Under the canopy of a six-rotor drone, two small electronic modules need a floor above the open well in the hub's upper plate. The datum is the hub's centre on that plate's top face, with x to the right, as seen from the front, and y to the rear.

- The well is 144 mm across flats.
- Four M3 nuts in the plate lie on a 79 mm radius, at 30, 150, 210 and 330 degrees.
- Screw heads on a 100 mm radius leave room out to 95 mm.
- A power module, 50 x 34 mm and 45 g, sits at (0, -6). A receiver, 24 x 40 mm and 18 g, sits at (-44, 0). Both have adhesive pads.
- Supply leads rise at (±2.5, 41), and antenna leads at about (25, 41) and (-36, 42). Signal leads go down at y = -41, between x = -30 and 14.
- Warm air must be able to leave the well.
- Live leads touch the part, and the aircraft vibrates.
- 2,000 a year.

The load is only 63 g, so the leads decide the material. Phenolic laminate insulates, and a worn lead can't short against it. The part is flat, so it is routed from 2 mm sheet and needs no tool of its own.

The outline is a twelve-sided plate, 172 mm across flats. It overlaps the well by 14 mm all round, which leaves room for four 3.4 mm holes, 7 mm in from the edge. With its corners rounded to 10 mm it stays within 89 mm of the centre, clear of the screw heads.

Two slots, 84 x 14 mm at y = ±41, pass all the leads. They are long enough for a lead to go down beside its own module instead of bending round it. Square edges would chafe the leads as the aircraft vibrates, so each slot's edges are rounded by 0.5 mm on both faces. A stock rounding cutter does this, with the sheet turned over for the second face. Six vents of 36 x 5 mm lie where no module sits: four to the right of the power module, and one each at front and rear.

CAD program (FreeCAD, mm):

```python
"""Deck."""

import math
import FreeCAD as App
import Part
from FreeCAD import Vector

CLEAR = {2.2: 2.6, 3: 3.4, 4: 4.5, 5: 5.5}  # clearance holes
PLATE = 2
DECK_R, DECK_SCREW_R, DECK_SCREWS = 86, 79, (30, 150, 210, 330)
DECK_SLOT, DECK_SLOT_Y = (84, 14), 41
DECK_SLOT_EDGE = 0.5  # radius, on both faces, so that the slots don't chafe the leads
DECK_VENT, DECK_VENTS = (36, 5), ((52, -18), (52, -6), (52, 6), (52, 18), (0, 60), (0, -60))


def polar(r, angle):
    """The point r out along a direction."""
    return (r * math.cos(math.radians(angle)), r * math.sin(math.radians(angle)))


def slot(length, width, x, y):
    """A slot through the plate, along x, centred on a point."""
    r = width / 2
    a = length / 2 - r
    wire = Part.Wire([
        Part.LineSegment(Vector(x - a, y - r, 0), Vector(x + a, y - r, 0)).toShape(),
        Part.Arc(Vector(x + a, y - r, 0), Vector(x + a + r, y, 0), Vector(x + a, y + r, 0)).toShape(),
        Part.LineSegment(Vector(x + a, y + r, 0), Vector(x - a, y + r, 0)).toShape(),
        Part.Arc(Vector(x - a, y + r, 0), Vector(x - a - r, y, 0), Vector(x - a, y - r, 0)).toShape(),
    ])
    return Part.Face(wire).extrude(Vector(0, 0, PLATE))


DECK_HOLES = [polar(DECK_SCREW_R, a) for a in DECK_SCREWS]

corner_r = DECK_R / math.cos(math.radians(15))  # DECK_R is to the flats
corners = [Vector(*polar(corner_r, 15 + 30 * i), 0) for i in range(12)]
outline = Part.Face(Part.makePolygon(corners + corners[:1]))
deck = outline.extrude(Vector(0, 0, PLATE))
deck = deck.makeFillet(10, [e for e in deck.Edges if e.BoundBox.ZLength > PLATE / 2])

cuts = [slot(*DECK_SLOT, 0, y) for y in (DECK_SLOT_Y, -DECK_SLOT_Y)]
cuts += [slot(*DECK_VENT, x, y) for x, y in DECK_VENTS]
cuts += [Part.makeCylinder(CLEAR[3] / 2, PLATE, Vector(x, y, 0)) for x, y in DECK_HOLES]
deck = deck.cut(cuts)

flats = [face for face in deck.Faces if face.BoundBox.ZLength < PLATE / 2]
slots = [wire for face in flats for wire in face.Wires
         if not wire.isSame(face.OuterWire) and wire.Length > 2 * DECK_SLOT[0]]  # the vents and holes are shorter round
deck = deck.makeFillet(DECK_SLOT_EDGE, [edge for wire in slots for edge in wire.Edges])

result = deck
Part.show(result)
```
